Reed switches of 4 mm diameter, each with its own clamping screw, report the piston's position in an air gripper, and this sleeve holds one of them in the aluminium cylinder wall. It sits in a 9 mm hole 24 mm deep, which a 7.5 mm slot opens to the outside along its whole length; a ledge forms the floor and a bolted cover, slotted in the same way, closes the top. The switch has to slide in from an end and be clamped with its sensing point 6.5 or 21.5 mm above the floor, the sleeve must neither turn nor rattle on a moving robot, it meets oil mist, and 2,400 are used a year.

The sleeve must be non-magnetic, springy enough for a press fit, and proof against oil. Moulded acetal does this and forms every detail in one shot. At 2,400 a year the tool's cost still has to be checked.

The round is 9.1 mm, pressed 0.1 mm tight into its hole, with a lead-in at the foot. A tongue 7.3 mm wide sits in the slot and stops it turning.

The body is 23.9 mm long, so it spans both sensing points. Three pointed pips on top add 0.25 mm, and the cover crushes them by 0.15 mm. This takes up end play, but only while the lengths are held: a sleeve more than 0.15 mm short for its hole is loose endways, and one 0.1 mm long meets the cover with its whole end. The tolerances of the hole's depth and the body's length must therefore add up to no more than ±0.1 mm.

The C-slot is 4.3 mm across with a 3.4 mm slit at its waist, which leaves room for the switch after the press fit closes it. The mould parts along the sleeve, so the press seat needs no draft. A side core from each end forms half the C-slot, with 0.5 degrees of draft.

The part in CadQuery (millimetres):

```python
"""Sensor holder. A C-shaped sleeve for a switch; its pips are drawn as moulded, before the cover crushes them."""

from math import cos, radians, sin, tan
import cadquery as cq

LEAD_IN = 0.3
SLOT_W = 7.5
HOLDER_SEAT_D, HOLDER_SEAT_DEPTH = 9, 24  # each holder is pressed in, and the cover clamps it on this seat's floor
HOLDER_PRESS, HOLDER_LEAD, HOLDER_NOSE, HOLDER_PLAY, HOLDER_DRAFT = 0.1, 0.8, 5, 0.2, 0.5
PIP_D, PIP_H, PIP_R, PIP_ANGLES = 0.6, 0.25, 4.1, (90, 180, 270)  # pointed pips on its top
PIP_CRUSH = 0.15  # the cover flattens them by more than the lengths stray
HOLDER_L = HOLDER_SEAT_DEPTH + PIP_CRUSH - PIP_H  # it spans the sensing points, at z 6.5 for open jaws and z 21.5 for shut ones, from the sleeve's foot
SWITCH_D, HOLDER_SLIT = 4.3, 3.4  # at its waist; the press fit closes them to 4.2 and 3.1


def polar(angle, u, t=0):
    """The point u out along a radius at that angle, and t to its left."""
    a = radians(angle)
    return u * cos(a) - t * sin(a), u * sin(a) + t * cos(a)


PIPS = [polar(a, PIP_R) for a in PIP_ANGLES]


def half_section(corners):
    """A turned shape's half section, closed along the axis."""
    return cq.Workplane("XZ").polyline([(0, corners[0][1]), *corners, (0, corners[-1][1])]).close()


def holder_outside():
    """A round that is pressed into its seat, with a lead-in at its foot and a tongue that keys it in the slot."""
    r = (HOLDER_SEAT_D + HOLDER_PRESS) / 2
    tongue = cq.Workplane("XY").box(
        HOLDER_NOSE, SLOT_W - HOLDER_PLAY, HOLDER_L, centered=(False, True, False)
    )
    return (
        half_section([(r - LEAD_IN, 0), (r, HOLDER_LEAD), (r, HOLDER_L)])
        .revolve(360, (0, 0, 0), (0, 1, 0))
        .union(tongue)
    )


def switch_way():
    """Half of the C-slot: from the foot of the holder it narrows to the waist."""
    flare = HOLDER_L / 2 * tan(radians(HOLDER_DRAFT))
    seat = cq.Workplane("XY").circle(SWITCH_D / 2 + flare).extrude(HOLDER_L / 2, taper=HOLDER_DRAFT)
    slit = (
        cq.Workplane("XY")
        .rect(HOLDER_SEAT_D, HOLDER_SLIT + 2 * flare, centered=(False, True))
        .extrude(HOLDER_L / 2, taper=HOLDER_DRAFT)
    )
    return seat.union(slit)


way = switch_way()
pip = cq.Solid.makeCone(PIP_D / 2, PIP_D / 16, PIP_H)
pips = (
    cq.Workplane("XY", origin=(0, 0, HOLDER_L))
    .pushPoints(PIPS)
    .eachpoint(lambda loc: pip.moved(loc))
)

result = (
    holder_outside()
    .cut(way)
    .cut(way.mirror("XY", (0, 0, HOLDER_L / 2)))
    .union(pips)
)
```
